Level packs on a palletizing robot depend on a rod that runs parallel to the upper arm, from the turret to a crank at the elbow. Its two pivots must be 700 mm apart, like the arm's own.

At each end two sealed 6004 bearings (20 x 42 x 12 mm) sit side by side on a fixed pin. The lower pin stands in a lug behind the rod, the upper one in a lug in front of it; the faces of these lugs are 42 mm apart, with the bearings midway. When the robot folds, the arm's edge comes to 34 mm from the line between the pivots at mid-length, and beside the lower bearings, where it has a pocket, to about 46 mm from their axis. In a crash a buffer gives way and the arm folds some 3 degrees further; these distances are then 14.5 and 36 mm.

The rod pushes and pulls with up to 2 kN in a crash. It is lifted with the arm, so it should be light. Dusty hall; 300 a year.

What matters most is the pitch of 700 mm, because an error there tilts the pack. Both eyes are therefore bored in one set-up, after casting.

The rod is a sand casting in A356, light and cheap to shape with its eyes in one piece. The bar is 22 mm thick and 40 deep, and except where it runs into the eyes it lies on the side away from the arm. That keeps some 34 mm of air at mid-length, where a centred bar would leave 14. In a crash 14.5 mm are left, and a centred bar would strike the arm. The offset costs bending: 2 kN x 20 mm = 40 N m, which with the direct pull makes about 10 MPa.

Each eye is 64 mm across, so the lower one passes the arm by about 14 mm, or 4 in a crash, and 32 mm wide. A 42 mm seat takes both bearings from one side, against a 5 mm lip. Four M4 threads round it hold a cap that keeps the bearings in; their own seals shut out dust.

The part in FreeCAD (millimetres):

```python
"""Tie rod. The lower pivot is on x = 0 and the arm lies towards -y. z counts forwards from the robot's middle plane: the lower lug's face is at 90, the upper one's at 132."""

import math
import FreeCAD as App
import Part
from FreeCAD import Vector

O, Z = Vector(), Vector(0, 0, 1)
PITCH = {3: 0.5, 4: 0.7, 5: 0.8, 6: 1, 8: 1.25, 10: 1.5, 12: 1.75, 16: 2}
POINT = math.tan(math.radians(20))  # height of a 140 degree drill's point over its radius
DRAFT = 2
BLEND = 3  # inside corners of castings; where one is drawn sharp, the pattern maker fillets it


def polar(r, angle):
    return Vector(r * math.cos(math.radians(angle)), r * math.sin(math.radians(angle)), 0)


def circle_of(pcd, count, first=None):
    """A bolt circle; it straddles the axes unless the first angle is given."""
    return [polar(pcd / 2, (180 / count if first is None else first) + 360 * k / count) for k in range(count)]


def turned(*profile):
    """A solid of revolution about Z from (diameter, z) corners."""
    points = [Vector(d / 2, 0, z) for d, z in profile]
    return Part.Face(Part.makePolygon(points + points[:1])).revolve(O, Z, 360)


def tap(d, depth):
    """A blind tapped hole down from the origin, drilled two pitches deeper."""
    core = round(d - PITCH[d] + 0.01, 1)
    drilled = depth + 2 * PITCH[d]
    return turned((0, 0), (d, 0), (d, -depth), (core, -depth), (core, -drilled), (0, -drilled - POINT * core / 2))


def outline(points, z, inset=0.0):
    """A closed wire at height z from clockwise (x, y, corner radius), moved inwards by the inset."""
    corners = [Vector(x, y, z) for x, y, r in points]
    arcs = []
    for k, corner in enumerate(corners):
        r = points[k][2]
        u = (corner - corners[k - 1]).normalize()
        v = (corners[(k + 1) % len(corners)] - corner).normalize()
        turn = u.cross(v).z
        centre = corner + (v - u) * (r / abs(turn))
        reach = (r if turn < 0 else -r) - inset  # negative at the hollow corners
        inwards = [u.cross(Z), (u + v).normalize().cross(Z), v.cross(Z)]
        arcs.append([centre - n * reach for n in inwards])
    edges = []
    for k, arc in enumerate(arcs):
        edges.append(Part.Arc(*arc).toShape())
        edges.append(Part.LineSegment(arc[2], arcs[(k + 1) % len(arcs)][0]).toShape())
    return Part.Wire(edges)


def drafted(points, start, end, edge, draft=DRAFT):
    """A flat outline drawn from z = start to z = end, narrowing by the draft, with its far edge rounded."""
    inset = abs(end - start) * math.tan(math.radians(draft))
    solid = Part.makeLoft([outline(points, start), outline(points, end, inset)], True, True)
    return solid.makeFillet(edge, [e for e in solid.Edges if all(abs(v.Z - end) < 1e-4 for v in e.Vertexes)])


UPPER_ARM = 700
LINK_BEARING = (20, 42, 12)
EYE_R, EYE_FAR, EYE_NEAR, EYE_LIP = 32, 94, 126, 5
CAP_HOLES = circle_of(52, 4)
BEARINGS_FAR = EYE_FAR + EYE_LIP
BAR_PARTING, BAR_T, BAR_EDGE = (EYE_FAR + EYE_NEAR) / 2, 22, 5
ROD_HALF = ([(-12, 25, 7), (90, 40, 200)], [(58, 0, 60), (4, -26, 7)])  # back and belly at one end; the other end is its mirror image


def bar_outline(half, length):
    top, bottom = half
    flip = lambda points: [(length - x, y, r) for x, y, r in points[::-1]]
    return top + flip(top) + flip(bottom) + bottom


def bar_casting(half, length):
    points = bar_outline(half, length)
    upper = drafted(points, BAR_PARTING, BAR_PARTING + BAR_T / 2, BAR_EDGE)
    lower = drafted(points, BAR_PARTING, BAR_PARTING - BAR_T / 2, BAR_EDGE)
    casting = upper.fuse(lower).removeSplitter()

    end_r = EYE_R - (EYE_NEAR - BAR_PARTING) * math.tan(math.radians(DRAFT))
    eye = turned((0, EYE_FAR), (2 * end_r, EYE_FAR), (2 * EYE_R, BAR_PARTING), (2 * end_r, EYE_NEAR), (0, EYE_NEAR))
    # the seam of each eye looks away from the bar
    for x, angle, side in ((0, 180, 1), (length, 0, -1)):
        casting = casting.fuse(eye.rotated(O, Z, angle).translated(Vector(x, 0, 0))).removeSplitter()
        # where the bar runs into the eye
        joint = [e for e in casting.Edges
                 if side * (e.CenterOfMass.x - x) > 5
                 and all(math.hypot(v.X - x, v.Y) < EYE_R + 0.01 for v in e.Vertexes)]
        casting = casting.makeFillet(BLEND, joint)
    return casting


rod = bar_casting(ROD_HALF, UPPER_ARM)

# bearing seat with its lead, and the lip behind it
seat = LINK_BEARING[1]
bore = turned((0, EYE_NEAR), (seat + 1, EYE_NEAR), (seat, EYE_NEAR - 0.5), (seat, BEARINGS_FAR),
              (36, BEARINGS_FAR), (36, EYE_FAR), (0, EYE_FAR))
cap = tap(4, 10)
tools = []
for x in (0, UPPER_ARM):
    tools.append(bore.translated(Vector(x, 0, 0)))
    tools += [cap.translated(Vector(x, 0, EYE_NEAR) + q) for q in CAP_HOLES]

result = rod.cut(tools).removeSplitter()
Part.show(result)
```
